Design the cover for the electronics end of a robot joint. Heights count from the deck on which the electronics stand, angles from the joint's side port.

The housing is a barrel of about Ø120. Its rim slants along a gentle arc: height −5.4 at 70 mm behind the axis, 35 on the axis and 65 at 70 mm toward the port. A sponge cord stands 0.8 mm out of the rim and wants 0.65 mm of squeeze. Four hexagon posts, 5 mm across flats with M3 threads, end at height 70 on a Ø103 circle, at 45°, 135°, 225° and 315°. They take M3 × 6 button-head screws, each on a nylon sealing washer 7 mm across and 0.5 mm thick. Wires and ties inside reach height 63.

Staff take the cover off to free the brake by hand, so it comes off often. It gets knocked, splashed with broth and wiped, and the joint must reach IP54. It should be white like the arm. 1,800 a year.

A cover that is knocked, wiped and often removed suits PC-ABS: it is tough, and white right through, so a scratch doesn't show as it would on paint. The volume carries a mould.

The side wall follows the barrel and widens toward the open end, which lets it leave the mould. It is 2.75 mm thick next to the rim and 2.4 mm above. The crown ends at height 79 and is dished by 4 mm, which stiffens the flat top and still leaves almost 10 mm over the wires.

The edge stops 0.15 mm short of the housing's rim. The cord stands 0.8 mm proud, so it is squeezed by the 0.65 mm asked for, and the posts set that squeeze, not the fitter's hand.

Each screw sits in a bay open to the side, so water runs off. Its floor is 2 mm thick, and a 1.2 mm socket beneath it slips over the post's end and finds the place. The bay is 7.5 mm wide at its floor, so the 7 mm sealing washer lies flat there and closes the screw's 3.4 mm hole. The bays have 2° of draft.

CAD program (build123d, mm):

```python
"""Large cap, for the larger of the arm's two sizes of joint.

The classes Large and Small list the sizes of whole joints. Most of them, with their comments, concern other pieces and don't shape the cap.
"""

import functools
import math
from build123d import *

THREADS = {2: (0.4, 1.6, 2.4), 2.5: (0.45, 2.05, 2.9), 3: (0.5, 2.5, 3.4), 4: (0.7, 3.3, 4.5), 5: (0.8, 4.2, 5.5), 6: (1, 5, 6.6)}
SPIGOT = 3.5
BAND_GAP = 0.3
BAND_LIP = 0.6
DUST_RING = 0.5
SEAM_GAP = 0.15
CAP_STEP, CAP_FLARE = 0.35, 0.25
CAP_POCKET = 7.5
CAP_FLOOR = 2
POST_SOCKET = 1.2
DISC = 3
CODE_TRACKS = 3.6  # from the master track in to the nonius track, as on the iC-MU and iC-MU150 sensors


class Large:
    """The module of J1, J2 and J3."""

    name = "Large"
    r, belly = 58, 60.5
    face, mouth, top, port = -80, -64, 79, 66
    seam, crease, seam_reach = (-5.4, 35, 65), (16, 47.3, 68), 70  # heights behind, on and before the axis
    cap_edge, cap_wall, dish, dish_depth = 10, 2.4, (38, 46), 4
    posts, post_r, post = (45, 135, 225, 315), 51.5, 70
    flange, rim, band, band_wall = 9, 8, 1.5, 2.5
    screw, screw_length, screw_r, screw_washer = 5, 20, 50, (9, 1)
    dowel, dowel_length, dowel_depth = 4, 12, 7
    spigot_r, boss_r, boss = 44, 16, 6
    neck_r, throat_r, keyhole = 43, 37, 9.7  # the ends of the arm tube
    gear_r, spline_r, cup_r, spline = 55, 42.5, 31.4, 11
    race, brim, shoulder = (-60.5, -39.5), 3, -32
    spline_cord_r, brim_cord_r = 33, 45.5  # inside the O-rings
    gear_screw, case_screw_r, case_screw, spline_screw_r, spline_screw = 4, 51, 35, 38.5, 25
    bearing, ring_r, rear_bearing, seal_r, hub_r = (15, 21, 7), (16.9, 19.2), -44.5, 18.5, 25
    washer = (4, 0.4, 2.7, 50)  # waves, thickness, free height, newtons as fitted
    stator_r, stator_bore_r, stack, winding = 42.5, 26.5, (-27, -5), 4
    tube_r, liner, cam_r, flats = 11, (1, 6), 16, 26
    deck, room_r = 0, 55
    window, window_x, port_wall = (-8, 34, 26), 46.5, 58.5
    motor_leads = (36, -13)
    disc_r, guide_r, lug_r, lever_r, toe_r = 33, 24.5, 46, 42, 33
    # At the pads' friction of 0.2 to 0.3 the ratchet slips at 205 to 310 N m at the joint: J2 holds up to 132, and the gear bears 369 for a moment.
    clutch_spring = (3.5, 0.6, 11, 300)  # 0.3 of wear costs 6 %
    board_r, notch, code_r = 52, (36, -20, 10), 28
    sensor, pole_pairs, pole = "iC-MU", 64, 1.28  # of the code rings' master track
    spread, bridge_r = 1.33, 22  # of the drive board's sockets
    ties = (9, 17)  # the cable ties' heights over the tie plate, at the cable tube and at the side port
    rated, peak, speed = 129, 157, 180  # N m behind a gear that passes 80 %, and degrees a second


class Small:
    """The module of J4, J5 and J6."""

    name = "Small"
    r, belly = 42.5, 44.8
    face, mouth, top, port = -57, -46.5, 59, 49
    seam, crease, seam_reach = (-9, 28, 48), (7.6, 33.5, 50.2), 55
    cap_edge, cap_wall, dish, dish_depth = 6.5, 2.2, (28, 33.5), 2
    posts, post_r, post = (60, 180, 300), 36.5, 55
    flange, rim, band, band_wall = 5, 3.5, 1.2, 2
    screw, screw_length, screw_r, screw_washer = 3, 12, 36.5, (6, 0.5)
    dowel, dowel_length, dowel_depth = 3, 8, 4
    spigot_r, boss_r, boss = 32, 10, 4.5
    neck_r, throat_r, keyhole = 31.5, 26, 6.7
    gear_r, spline_r, cup_r, spline = 40, 30, 21.9, 8.5
    race, brim, shoulder = (-44.5, -28), 2.5, -22.5
    spline_cord_r, brim_cord_r = 22.5, 32.5
    gear_screw, case_screw_r, case_screw, spline_screw_r, spline_screw = 3, 37, 30, 27, 20
    bearing, ring_r, rear_bearing, seal_r, hub_r = (10, 13.5, 4), (11.3, 12.4), -31.5, 13, 17
    washer = (4, 0.3, 2, 22)
    stator_r, stator_bore_r, stack, winding = 30, 17.5, (-19, -7), 3
    tube_r, liner, cam_r, flats = 7, (0.5, 4), 10.6, 16.6
    deck, room_r = -3, 39.7
    window, window_x, port_wall = (-7, 24, 20), 33.5, 43.3
    motor_leads = (25.5, -10.5)
    disc_r, guide_r, lug_r, lever_r, toe_r = 25, 17.5, 33, 30, 24.5
    clutch_spring = (3.5, 0.3, 11, 85)  # the ratchet slips at 37 to 56 N m at the joint, and the gear bears 108 for a moment
    board_r, notch, code_r = 38.5, (25.5, -16, 8), 17
    sensor, pole_pairs, pole = "iC-MU150", 32, 1.5
    spread, bridge_r = 1, 16.5
    ties = (4, 4)
    rated, peak, speed = 24, 54, 225


for size in (Large, Small):
    size.seat = size.face + size.flange  # the circular spline stands here
    size.plate = size.race[1] + size.brim  # the bearing plate's underside
    size.front_bearing = size.seat - size.bearing[2]
    size.register_r = size.cup_r + 2.1
    size.tail_r = size.bearing[0] - 1  # of the motor shaft under clutch and code ring
    size.brake = size.deck + DISC
    size.clutch_r, size.eye_r, size.slider_r = (size.guide_r + more for more in (-5, -4, 4.5))
    size.sensor_r = size.pole_pairs * size.pole / math.pi - CODE_TRACKS / 2
    size.sensor_eye_r = size.tube_r + 1  # the cable tube's room in the sensor board
    size.bush_screw_r, size.bush_r = size.tube_r + 2.2, size.tube_r + 4.5
    size.band_width = size.mouth - size.face - size.rim
    size.land_r = size.r - size.band - DUST_RING
    size.dust_width = size.band_width - BAND_GAP - BAND_LIP
    size.spline_head = size.face - SPIGOT + size.gear_screw + 1.3
    size.face_thread = size.screw_length - size.screw_washer[1] - size.flange
    size.case_thread = size.case_screw - (size.shoulder - size.race[0])
    size.spline_thread = size.spline_screw - (size.seat + size.spline - size.spline_head)
DRAFT = 2
UP = (Align.CENTER, Align.CENTER, Align.MIN)
DOWN = (Align.CENTER, Align.CENTER, Align.MAX)


def polar(r, angle):
    return r * math.cos(math.radians(angle)), r * math.sin(math.radians(angle))


def circle_of(r, angles, z=0):
    return [(*polar(r, a), z) for a in angles]


def barrel_radius(j, z):
    middle, half = (j.top - j.cap_edge + j.mouth) / 2, (j.top - j.cap_edge - j.mouth) / 2
    return j.belly - (j.belly - j.r) * ((z - middle) / half) ** 2


def seam_arc(j, heights):
    return Edge.make_three_point_arc(*[(x, 0, z) for x, z in zip((-j.seam_reach, 0, j.seam_reach), heights)])


@functools.cache
def seam_circle(j):
    arc = seam_arc(j, j.seam)
    return arc.arc_center.X, arc.arc_center.Z, arc.radius


def seam_height(j, x):
    cx, cz, radius = seam_circle(j)
    return cz + math.sqrt(radius**2 - (x - cx) ** 2)


def above(j, heights, lift=0):
    """All that lies on the cap's side of a slanted line."""
    with BuildPart() as room:
        with BuildSketch(Plane.XZ):
            with BuildLine():
                arc = ThreePointArc(*[(x, z + lift) for x, z in zip((-j.seam_reach, 0, j.seam_reach), heights)])
                Polyline(arc @ 1, (j.seam_reach, j.top + 20), (-j.seam_reach, j.top + 20), arc @ 0)
            make_face()
        extrude(amount=j.seam_reach, both=True)
    return room.part


def cap_body(j, inside):
    """The cap's outer shape with its round edge and dished crown, or the room so far inside it."""
    low, edge = seam_height(j, -j.belly) - 2, j.top - j.cap_edge
    sunk = max(inside - CAP_STEP, 0)
    side = [(barrel_radius(j, z) + flare - inside, z) for z, flare in ((low, CAP_FLARE), ((low + edge) / 2, 0), (edge, 0))]
    crown = [(j.dish[1] + sunk / 4, j.top - sunk), (j.dish[0] + sunk / 4, j.top - j.dish_depth - sunk), (0, j.top - j.dish_depth - sunk)]
    with BuildPart() as body:
        with BuildSketch(Plane.XZ.rotated((0, 0, 180))) as half:
            with BuildLine():
                ThreePointArc(*side)
                round_edge = RadiusArc(side[2], (j.r - CAP_STEP - j.cap_edge, j.top - sunk), -(j.cap_edge - sunk + 0.4))
                Polyline(round_edge @ 1, *crown, (0, low), side[0])
            make_face()
            fillet([v for v in half.vertices() if any(abs(v.X - r) < 0.01 for r, _ in crown[:2])], 4)
        revolve(axis=Axis.Z)
    return body.part


def screw_bay(j, grow, floor):
    """The drafted bay of one cap screw, open to the side."""
    with BuildPart() as bay:
        with BuildSketch(Plane.XY.offset(floor)):
            SlotCenterPoint((j.post_r + 8, 0), (j.post_r, 0), CAP_POCKET + 2 * grow)
        extrude(amount=14, taper=-DRAFT)
    return bay.part


@functools.cache
def cap_outside(j):
    with BuildPart() as body:
        add(cap_body(j, 0))
        add(above(j, j.crease), mode=Mode.SUBTRACT)
        add(cap_body(j, CAP_STEP))
        add([Rot(0, 0, a) * screw_bay(j, 0, j.deck + j.post + CAP_FLOOR) for a in j.posts], mode=Mode.SUBTRACT)
    return body.part


@functools.cache
def cap_inside(j):
    post_top = j.deck + j.post
    with BuildPart() as room:
        add(cap_body(j, CAP_STEP + j.cap_wall))
        add([Rot(0, 0, a) * screw_bay(j, 1.2, post_top - POST_SOCKET) for a in j.posts], mode=Mode.SUBTRACT)
        with Locations(*circle_of(j.post_r, j.posts, post_top)):
            Cone(3.2, 3, POST_SOCKET, align=DOWN)
            Cylinder(THREADS[3][2] / 2, CAP_FLOOR, align=UP)
    return room.part


j = Large

with BuildPart() as piece:
    add(cap_outside(j))
    add(cap_inside(j), mode=Mode.SUBTRACT)
    add(above(j, j.seam, SEAM_GAP), mode=Mode.INTERSECT)

result = piece.part
```
